This floor plate of a dispensing machine carries 90 kg, may weigh 15 kg and must admit cooling air; 300 a year. From the machine's front middle (x back, y sideways) it takes four M8 feet at (80/545, ±270); from below, three ribs by M6 at (130/315/500, ±147/±338) and two upright feet by M8 at (533/589, ±331.5), with 5 mm dowels at (130/315/500, 0) and (561, ±331.5), and supplies by M4 at (383/433, ±150/±300). M4 threads hold drivers at (166/278, ±170/±280), relay and terminals at (365/455, ±33), front panel at (18, ±100/±300) and (42, ±70/±333), and earth wires at (104, −247), (560, −225/190) and (570, −100), and M3 threads a board at (162/282, 0/±80); sheet sides at y ±358.5 need M4 at x 63/277/491, 5 mm up; the rear sheet at x 600.5 needs M4 at y ±100/±300, 6 mm up; uprights fill y ±345 to ±360 behind x 520.

The plate needs area, thread depth and a flat top within 15 kg. Ground 6061 plate 12 mm thick weighs 0.421 m² × 12 mm × 2.7 = 13.6 kg. Steel of 15 kg would be only 4.5 mm thick, about half a diameter of thread for the M8 feet; here the threads are 12 mm deep.

The outline fills the room between the side sheets, so their screws pull them flat against its edges. From x 512 back it narrows to y ±344.5, which lets the uprights pass outside it with a gap of 0.5 mm on each side; the inner corners keep a 7 mm cutter radius. Edges at y ±345 would touch the uprights, and a plate slightly over 690 mm wide would hold them off their feet.

All holes from above and below are drilled in line with the outline's milling. The five dowel holes are reamed 5.03 mm, a slip fit, because together they set the rails that the ribs carry square to the beam between the uprights. The edge holes for the sheets are M4, 8 mm deep, and drilled in a jig. Sixteen 9 mm holes near the front let air in.

The model, in build123d:

```python
"""Base plate."""

import math
from build123d import *

UP = (0, 0, 1)
DOWN = (0, 0, -1)
BACK = (1, 0, 0)
FRONT = (-1, 0, 0)
LEFT = (0, 1, 0)
BOTH = (1, -1)
CUT = Mode.SUBTRACT
PITCH = {3: 0.5, 4: 0.7, 5: 0.8, 6: 1, 8: 1.25}  # ISO 261
CLEARANCE = {3: 3.4, 4: 4.5, 5: 5.5, 6: 6.6, 8: 9}  # ISO 273
COUNTERBORE = {3: 6.5, 4: 8, 5: 10, 6: 11}
DRILL_POINT, LEAD_IN = 118, 0.3
DOWEL_SLIP = 5.03
HEAVY = 1.5


def grid(xs, ys):
    return [(x, y) for x in xs for y in ys]


def row(middle, pitch, count):
    return [middle + (k - (count - 1) / 2) * pitch for k in range(count)]


def about(width, middle=0):
    return middle - width / 2, middle + width / 2


WIDTH = 720
DEPTH = 602
SHELL_SCREWS, SHELL_SCREW_Z = row(277, 214, 3), 17
FOOT_H, FLOOR, PLATE_FRONT = 12, 24, 10  # feet and base plate
FEET = grid((80, 545), about(540))
RIBS = row(315, 185, 3)
RIB_SCREWS = (-338, -147, 147, 338)
UPRIGHT_X = 520
UPRIGHT_T = 15
SPAN = WIDTH - 2 * UPRIGHT_T
SHOE_T, SHOE_BOLTS = 27, (533, 589)
SHOE_PIN = sum(SHOE_BOLTS) / 2
FRAME_DOWELS = grid(RIBS, [0]) + grid([SHOE_PIN], about(SPAN - SHOE_T))  # they set the rails on the ribs square to the beam between the uprights
PANEL_POSTS, PANEL_SCREWS, PANEL_EARTH = grid([42], (-333, -70, 70, 333)), grid([18], row(0, 200, 4)), (40, -247)
REAR = DEPTH - HEAVY
REAR_SCREWS = grid(row(0, 200, 4), [18]) + grid(about(SPAN - SHOE_T), [87])
SUPPLIES, SUPPLY_HOLES = grid([408], (-225, 225)), grid(about(50), about(150))
DRIVERS, DRIVER_HOLES = grid([222], (-170, -280, 170, 280)), grid(about(112), [0])
BOARD_AT = (222, 0)
BOARD_HOLES = grid(about(120), row(0, 80, 3))
RELAY_AT, STRIP_AT, EARTH_AT, LUG_HOLES = (365, 0), (455, 0), (560, -225), grid([0], about(66))
REAR_EARTH = (-100, 75)
BOND_AT = [(104, PANEL_EARTH[1]), (560, 190), (570, REAR_EARTH[0])]
AIR_HOLES = grid((85, 100), row(0, 15, 8))


def prism(sketch, axis, span, mode=Mode.ADD):
    """A sketch in (y, z), (x, z) or (x, y), extruded over a span of the third axis."""
    plane, way = {"x": (Plane.YZ.offset(span[0]), BACK), "y": (Plane.XZ.offset(-span[0]), LEFT), "z": (Plane.XY.offset(span[0]), UP)}[axis]
    extrude(plane * sketch, span[1] - span[0], dir=way, mode=mode)


def outline(*corners):
    """A closed outline; a corner's third number is its radius."""
    ring = [c[:2] for c in corners]
    if sum(a[0] * b[1] - a[1] * b[0] for a, b in zip(ring, ring[1:] + ring[:1])) < 0:
        ring.reverse()
    with BuildSketch() as s:
        Polygon(*ring, align=None)
        for x, y, radius in [c for c in corners if len(c) > 2 and c[2]]:
            fillet(s.vertices().sort_by_distance((x, y, 0))[0], radius)
    return s.sketch


def on_y(y, points):
    return [(x, y, z) for x, z in points]


def on_z(z, points):
    return [(x, y, z) for x, y in points]


def around(centres, offsets):
    return [(x + u, y + v) for x, y in centres for u, v in offsets]


def drilled(p, d, points, way, depth, blind=False, sink=None, tap=None, ream=False, flat=False):
    """Holes from points along a way, entered in the piece's hole table. sink: (diameter, depth); tap: (size, pitch, depth)."""
    if not hasattr(p, "holes"):
        p.holes, p.blank = [], p.part
    steps = ([sink] if sink else []) + ([(tap[0], tap[2])] if tap else [])
    steps += [(d, depth)] if not steps or steps[-1][1] < depth else []
    section, top = [(0, 0, 0)], 0
    for size, bottom in steps:
        section += [(size / 2, 0, top), (size / 2, 0, bottom)]
        top = bottom
    if ream and d >= 8:
        section[1:2] = [(d / 2 + LEAD_IN, 0, 0), (d / 2, 0, LEAD_IN)]
    point = d / 2 / math.tan(math.radians(DRILL_POINT / 2)) if blind and not flat else 0
    tool = Solid.revolve(Face(Wire.make_polygon(section + [(0, 0, depth + point)])), 360, Axis.Z)
    with Locations(*[Plane(at, z_dir=way) for at in points]):
        add(tool, mode=CUT)
    p.holes += [dict(at=at, way=way, d=d, depth=depth, blind=blind or flat, sink=sink, tap=tap, ream=ream, flat=flat) for at in points]


def tapped(p, size, points, way, depth, blind=True, pitch=None, runout=3):
    pitch = pitch or PITCH[size]
    drilled(p, round(size - pitch + 0.01, 1), points, way, depth + blind * runout * pitch, blind, tap=(size, pitch, depth))


def cleared(p, size, points, way, depth, sink=0):
    drilled(p, CLEARANCE[size], points, way, depth, sink=(COUNTERBORE[size], sink) if sink else None)


def finished(p):
    """The piece, with its hole table and its shape before drilling."""
    piece = p.part
    piece.holes, piece.blank = p.holes, p.blank
    return piece


side, notch = WIDTH / 2 - HEAVY, UPRIGHT_X - 8
rear_side = SPAN / 2 - 0.5  # a gap, so that the uprights seat on their feet and not on the plate
half = [(PLATE_FRONT, side), (notch, side), (notch, rear_side, 7), (REAR, rear_side)]
t = FLOOR - FOOT_H
with BuildPart() as p:
    prism(outline(*half, *[(c[0], -c[1], *c[2:]) for c in reversed(half)]), "z", (0, t))
    tapped(p, 8, on_z(t, FEET), DOWN, t, blind=False)
    tapped(p, 4, on_z(t, PANEL_POSTS + PANEL_SCREWS + around(DRIVERS, DRIVER_HOLES) + around([RELAY_AT, STRIP_AT], LUG_HOLES) + [EARTH_AT] + BOND_AT), DOWN, t, blind=False)
    tapped(p, 3, on_z(t, around([BOARD_AT], BOARD_HOLES)), DOWN, t, blind=False)
    cleared(p, 4, on_z(t, around(SUPPLIES, SUPPLY_HOLES)), DOWN, t)
    cleared(p, 6, on_z(t, grid(RIBS, RIB_SCREWS)), DOWN, t)
    cleared(p, 8, on_z(t, grid(SHOE_BOLTS, about(SPAN - SHOE_T))), DOWN, t)
    drilled(p, 9, on_z(t, AIR_HOLES), DOWN, t)
    drilled(p, DOWEL_SLIP, on_z(0, FRAME_DOWELS), UP, t, ream=True)
    for s in BOTH:
        tapped(p, 4, on_y(s * side, grid(SHELL_SCREWS, [SHELL_SCREW_Z - FOOT_H])), (0, -s, 0), 8)
    tapped(p, 4, [(REAR, y, z - FOOT_H) for y, z in REAR_SCREWS if z < FLOOR], FRONT, 8)

result = finished(p)
```
